- Holds the outer ring of a crossed roller bearing in the gear housing of a robot joint.
- Datum: the bearing's top face.
- Bearing: Ø55 outside. Its outer ring begins at Ø43 and stands 0.02 to 0.12 mm proud of the housing, which is Ø70.
- Twelve M3 cap screws on a 62 mm circle come from above, through this part and the housing. Their heads are 3 mm high.
- Turning parts close by: a hub of Ø46 in the middle, a bell of Ø71 bore all round, and the bell's plate 7.5 mm above the datum.
- Load: up to 107 N m of tilt on the bearing.
- Greased, dry room. The year's need is 1,200.

The tilt tries to lift one side of the bearing. Spread over the screws, that is 2 × 107 / (12 × 0.031) = 575 N at the worst one, so the ring between them has to be stiff.

It needs no shaped seat, because the bearing stands proud and a flat face always reaches it. So I laser cut a plain ring from 6061 sheet and tumble it.

Thickness is 4 mm. With the 3 mm heads that makes 7 mm, and leaves 0.5 mm to the turning plate; the next thicker sheet would rub.

The bore is Ø48: it covers 3.5 mm of the outer ring and clears the turning hub by 1 mm. Nothing centres the ring: the M3 screws leave 0.2 mm of play each way in its holes and as much in the housing's, which are Ø3.4 too. So it can sit 0.4 mm off, which still leaves 0.6 mm at the hub. An outside of Ø70.4 would lie only 0.3 mm inside the bell when centred, so it would miss by 0.1 mm and could rub on the turning bell. So the outside is Ø69.6, which leaves 0.3 mm at worst and 2.1 mm of metal outside the holes. The twelve holes are Ø3.4.

The model, in CadQuery:

```python
"""Large outer retainer."""

import cadquery as cq

CLEARANCE = {2: 2.4, 2.5: 2.9, 3: 3.4, 4: 4.5, 5: 5.5, 6: 6.6, 8: 8.4}

spline_d = 70
spline_pcd = 62
spline_bolts = 12
shoulder_d = 48  # inside of the shoulders of its outer ring
outer_ring_t = 4


def flat_ring(bore, outside, thickness, pcd, count, hole):
    return (
        cq.Workplane("XY")
        .circle(outside / 2)
        .circle(bore / 2)
        .polarArray(pcd / 2, 0, 360, count)
        .circle(hole / 2)
        .extrude(thickness)
    )


# Only its screws place it, up to 0.4 off centre, so its outside stays well clear of the turning bell
result = flat_ring(shoulder_d, spline_d - 0.4, outer_ring_t, spline_pcd, spline_bolts, CLEARANCE[3])
```
